A horizontal linear axis needs a lid to keep glue drips and fingers off its rail and screw. The carriage reaches round the lid on both sides, so it can be held only at its ends.

Heights are from the back of the axis, x from its middle:
- End plates from x = ±360 to ±366, top face at height 73, each with two M3 at y = ±22, x = ±363. The top face is 60 mm wide; beyond y = ±30 the plates step down to height 64, with a 3.5 mm radius in the corner.
- Carriage arms run past at y = ±39. Between them, screw heads on the carriage rise to height 65.
- The unit carried by the arms passes at height 82.
- The axis is a channel, open to the front. Its side walls, from y = ±41 to ±47, end at height 50, and the arms reach out over them.

The lid faces forward, into the working space. Someone will lean a hand on it: 10 N at the middle must not bring it onto the screw heads. Sixty pieces a year.

Held at two ends 726 mm apart, this is a beam more than a lid. A flat strip 76 × 3 mm has a second moment of only 171 mm⁴. I thicken both long edges to 7.5 × 7.5 mm, which brings it to about 1,000, less the bevels. Ten newtons at the middle then bend it by 10 × 726³ / (48 × 70,000 × 1,000) = 1.1 mm, and the edges have 3.5 mm above the screw heads.

That section is constant along the length, so it is a 6063 extrusion, sawn to 734 mm and drilled. Bent sheet could give similar edges, but not as straight over this length next to moving arms.

Width is 76 mm: 1 mm of air to each arm. The outer face is at height 76, 6 mm under the unit that passes over it. The front edges are bevelled. Four 3.4 mm holes take the M3 screws, and the ends stand 1 mm past the end plates, so a small error in the saw cut never leaves a gap.

The lid does not keep fingers out from above and below. Between its edges, at height 68.5, and the channel's walls, at height 50, a slot of 18.5 mm stays open on each side, and a finger goes through to the screw. No lip on the lid can close it, because the arms pass there. So the cell's guards must stop the axis before a hand gets to these slots. The light curtain at the front leaves the lowest 420 mm of the opening free; that way in must be guarded too before the axis runs. From the curtain's lower end to the lower slot is only about 270 mm, an easy reach.

Nothing within the lid's brief cures this. Nor can the curtain simply be made longer: the cradle that holds the work comes out through the same 420 mm while the axes run, and would trip it. I see two ways, and put the choice to the lead engineer:
- A curtain down to the table's height, in front of the cradle's whole travel by at least the distance a hand covers while the axes stop: at 2 m/s and 0.1 s, 200 mm or more. The cradle comes to within 50 mm of the table's front edge, so this curtain stands in front of the table. It needs fixed screens at its sides and top, and one below that closes the gap to the table, or a hand reaches up through it. The button box then moves outside it.
- Two buttons, too far apart for one hand, that must both be held while the axes move. They guard only the person who holds them.

I would take the first, because it guards everyone. The lid stays the same with either.

The model, in CadQuery:

```python
"""X cover."""

import cadquery as cq

CLEAR = {3: 3.4, 4: 4.5, 5: 5.5, 6: 6.6, 8: 9}  # ISO 273, medium
COVER_T = 3
X_AXIS = dict(ends=(-360, 360), cover=(76, 76))
X_END_T = 6
X_COVER_SCREWS = 44


def mirrored(half):
    """A whole outline from its right half."""
    return half + [(-y, z) for y, z in reversed(half)]


side, top = X_AXIS["cover"][0] / 2, X_AXIS["cover"][1]
half = [(side - 3, top), (side, top - 2), (side, top - 7.5), (side - 7.5, top - 7.5), (side - 7.5, top - COVER_T)]

cover = (
    cq.Workplane("YZ")
    .polyline(mirrored(half))
    .close()
    .extrude(X_AXIS["ends"][1] + X_END_T + 1, both=True)
    .faces(">Z")
    .workplane(origin=(0, 0, top))
    .rarray(2 * X_AXIS["ends"][1] + X_END_T, X_COVER_SCREWS, 2, 2)
    .hole(CLEAR[3])
)

result = cover
```
